An infrared sensor, worn on a band over a forearm muscle, controls a prosthetic hand. This is the pod's body.
- Datum: centre of the sensor board's outer face, z toward the skin, x toward the lead; mm.
- Board: 20 x 14 x 1.6. Its plug and wires underneath need x 0 to 16, y ±3, down to z −5.
- A foam cushion, 22.8 x 16.8, is glued on at z 0.
- Band: 13 wide, passing either side of the board along y.
- Lead: 2 dia, leaving along x at z −3.1. A clamp closes on it from the skin side, with 1.7 mm screws at x 18.8, y ±4. A tug must not reach the solder.
- For storage the back lies on a flat wall with two 2 mm screws at y ±11.
- It is worn all day against the arm, 50 a year.

The pod has to be flat and small, so the board and its plug stack within 6.2 mm. The board drops into a pocket of 20.2 x 14.2 mm and rests on a ledge about 0.8 mm wide on three sides. Below it, a hollow leaves room for the plug over a 1.2 mm floor. The 1.3 mm walls bring the rim to the foam's outline, so the foam is glued to rim and board alike.

Two ears, 2.5 mm thick, have slots of 14 x 2.3 mm for the band. The slots lie at y ±11, so they also pass the storage screws. At 13 mm they would be no longer than the band is wide, so its edges would bind and curl. The 14 mm give it 1 mm of play and leave 2 mm of ear at each end.

A tail runs out to x 22 and ends level with the lead's axis. Its half-round groove belongs to a 1.8 mm bore, which squeezes the 2 mm jacket by 0.2 mm, so a tug ends there. The mouth is flared where the lead bends. The clamp's screw heads are sunk in the back, which stays flat.

It is printed in ABS on its back, without supports.

CAD program (CadQuery, mm):

```python
"""Sensor holder."""

import cadquery as cq

RUN = 0.2  # the board's play in its pocket, on length and on width
BOARD_T = 1.6
SENSOR_HALF = (10, 7)
SENSOR_DEPTH = 6.2
HOLDER_WALL = 1.4
HOLDER_T = 2.5
BAND_WIDTH, BAND_SLOTS = 13, (-11, 11)
BAND_PLAY = 1  # the band's play in its slots, on its width
LEAD_D = 2
LEAD_SQUEEZE = 0.2
LEAD_Z = -3.1
POD_TAIL = 22
POD_HALF = 7
PLUG_ROOM = (0, 16, -3, 3)
CLAMP_GRIP = 1.2
CLAMP_SCREW_D = 1.7
CLAMP_SCREWS = [(POD_TAIL - 3.2, y) for y in (-4, 4)]


def box(x0, x1, y0, y1, z0, z1):
    return cq.Workplane("XY", origin=(x0, y0, z0)).box(x1 - x0, y1 - y0, z1 - z0, centered=False)


def lead_grip():
    """The bore between holder and clamp, narrower than the lead's jacket and flared at its mouth."""
    r = (LEAD_D - LEAD_SQUEEZE) / 2
    return (
        cq.Workplane("XZ", origin=(POD_TAIL, 0, LEAD_Z))
        .polyline([(-8, 0), (-8, r), (-0.9, r), (0, r + 0.6), (0, 0)])
        .close()
        .revolve(360, (0, 0, 0), (1, 0, 0))
    )


long, wide = SENSOR_HALF
floor, ear = 1.2 - SENSOR_DEPTH, BAND_SLOTS[1] + 3.2
bottom = cq.Workplane("XY", origin=(0, 0, -SENSOR_DEPTH))

holder = (
    bottom.rect(2 * (long + HOLDER_WALL), 2 * (wide + HOLDER_WALL))
    .extrude(SENSOR_DEPTH)
    .edges("|Z")
    .fillet(2)
)
pod = box(0, POD_TAIL, -POD_HALF, POD_HALF, -SENSOR_DEPTH, LEAD_Z).edges("|Z").fillet(3)
ears = bottom.rect(BAND_WIDTH + 5, 2 * ear).extrude(HOLDER_T).edges("|Z").fillet(2.5)
slots = (
    bottom.pushPoints([(0, y) for y in BAND_SLOTS])
    .rect(BAND_WIDTH + BAND_PLAY, 2.3)
    .extrude(SENSOR_DEPTH)
    .edges("|Z")
    .fillet(0.5)
)

result = (
    holder.union(pod)
    .union(ears)
    .cut(slots)
    .cut(box(-long - RUN / 2, long + RUN / 2, -wide - RUN / 2, wide + RUN / 2, -BOARD_T, 0))
    .cut(box(-long + 0.8, long + RUN / 2, -wide + 0.8, wide - 0.8, floor, 0))
    .cut(box(*PLUG_ROOM, floor, 0))
    .cut(lead_grip())
    # Clearance holes and counterbores for pan-head screws
    .faces("<Z")
    .workplane(origin=(0, 0, 0))
    .pushPoints(CLAMP_SCREWS)
    .cboreHole(
        CLAMP_SCREW_D + 0.3,
        2 * (0.95 * CLAMP_SCREW_D + 0.2),
        SENSOR_DEPTH + LEAD_Z - CLAMP_GRIP,
    )
)
```
